- The opening in a robotic mower's tail through which a station's two sprung contacts enter as the mower backs in.
- Datum: drive axle x = 0, ground z = 0, centre plane y = 0.
- Opening in the body: half-width 65 mm at z = 146, narrowing to 53 mm at z = 172, upper corners rounded. The tail's face runs from x = 366 at the bottom to x = 357 at the top.
- Two contact plates are screwed on at y = ±28, z = 157, against a face at x = 331. Each is an angle 14 mm wide, whose foot reaches 22 mm toward the tail with its underside at z = 148.75. Their M3 screws pass through steel sleeves 5 mm across and 2.4 mm long.
- Fixing: 4.2 mm screws at (313, ±66), clamped between a support at z = 146 and bosses at z = 148.4.
- 28 V, 1.3 A; rain and hose water.
- Load: 40 N if the mower docks crooked.
- One per mower, 60,000 a year.

The part holds two live plates in the rain, so it must insulate and drain. PP does the first. For the second, the funnel's floor falls toward the tail, but by only 0.76°, or 0.5 mm over its 35 mm. That isn't enough by itself: where the ground at the station tips the mower's nose down by more than this, water would stand against the back wall and round the plates' feet. Three 8 mm drain holes in the floor therefore let it out 1 mm from the back wall, at x = 336 and y = 0 and ±42, clear of the plates and ears. Each plate has a hole on either side, so water also runs away from it where the ground leans sideways. Pins in the lower half of the mould form the holes against the slide.

It is a short funnel that follows the opening with a 0.8 mm gap. Its walls thin from about 2.7 mm at the back to 2.3 mm at the mouth. That taper widens the mouth and lets one slide form the whole inside, including both screw holes. The outer end is trimmed to the tail's own curve.

The back wall is 2.4 mm thick, the length of the steel sleeves. The screws therefore clamp on steel, and the contacts can't work loose as the plastic creeps. Two flat ears, also 2.4 mm thick, reach forward to the fixing screws and fill the space between support and boss. A crooked docking push goes through them into the body.

CAD program (CadQuery, mm):

```python
"""Charge port."""

import math
import cadquery as cq

THIN = 2.4
DRAFT = 1
SLOPE = math.tan(math.radians(DRAFT))
PORT_HALF, PORT_TOP_HALF, PORT_FLOOR, PORT_TOP, PORT_BACK = 64, 52, 146, 171, 331
SKIRT_WELLS = [(152, 142, 93), (245, 115, 118), (313, 66, 134)]
BIG = (4.2, 8, 3.3, 4.6, 8.6)
PLATE_Y = 28
PLATE_Z = 157
SLEEVE_D = 5
DRAINS, DRAIN_D = [(PORT_BACK + 5, 0), (PORT_BACK + 5, 42)], 8  # beside the plates, 1 mm from the back wall


def pair(rows):
    """Each row, and its mirror image on the other side."""
    return [(r[0], side * r[1], *r[2:]) for r in rows for side in ((1, -1) if r[1] else (1,))]


def pins(points, z0, z1, d):
    return cq.Workplane("XY", origin=(0, 0, z0)).pushPoints(points).circle(d / 2).extrude(z1 - z0)


def port_wire(x, inset):
    """A section across the charging port, that far inside its outer face."""
    low_y, low_z = PORT_HALF - 1.6 * inset, PORT_FLOOR + inset
    top_y, top_z = PORT_TOP_HALF - 0.6 * inset, PORT_TOP - inset
    wire = cq.Wire.makePolygon(
        [cq.Vector(x, low_y, low_z), cq.Vector(x, top_y, top_z), cq.Vector(x, -top_y, top_z), cq.Vector(x, -low_y, low_z)],
        close=True,
    )
    return wire.fillet2D(9 - inset, [v for v in wire.Vertices() if v.Z > top_z - 1])


def port_room():
    """The funnel and its two screw holes, as the slide that forms them."""
    funnel = cq.Solid.makeLoft([port_wire(PORT_BACK, THIN + 0.3), port_wire(PORT_BACK + 90, THIN - 0.9)], True)
    screws = (
        cq.Workplane("YZ", origin=(PORT_BACK - THIN - 0.5, 0, PLATE_Z))
        .pushPoints([(PLATE_Y, 0), (-PLATE_Y, 0)])
        .circle((SLEEVE_D + 0.1) / 2)
        .extrude(THIN + 1.5)
    )
    return cq.Workplane(obj=funnel).union(screws)


def port_blank():
    outer = cq.Solid.makeLoft([port_wire(PORT_BACK - THIN - 1, 0), port_wire(380, 0)], True)
    back = cq.Plane(origin=(PORT_BACK - THIN, 0, PLATE_Z), xDir=(0, 1, 0), normal=(1, 0, -SLOPE / 2))
    tail = cq.Solid.makeCone(237, 228, 27, cq.Vector(129, 0, PORT_FLOOR - 1), cq.Vector(0, 0, 1))
    x, y, _ = SKIRT_WELLS[-1]
    ear = (
        cq.Workplane("XY", origin=(0, 0, PORT_FLOOR))
        .polyline([
            (x - 6, y + 6),
            (x + 6, y + 6),
            (PORT_BACK + 8, y * 0.9),
            (PORT_BACK + 8, y * 0.7),
            (PORT_BACK - THIN, y * 0.7),
            (x - 6, y - 5),
        ])
        .close()
        .extrude(THIN)
    )
    return (
        cq.Workplane(obj=outer)
        .intersect(cq.Workplane(back).rect(200, 200).extrude(80))
        .intersect(cq.Workplane(obj=tail))  # flush with the tail
        .union(ear)  # ears
        .union(ear.mirror("XZ"))
        .cut(pins([(x, y), (x, -y)], PORT_FLOOR - 1, PORT_FLOOR + 4, BIG[3]))
    )


result = (
    port_blank()
    .cut(port_room())
    .cut(pins(pair(DRAINS), PORT_FLOOR - 1, PORT_FLOOR + 4, DRAIN_D))  # let water out when the nose is low
)
```
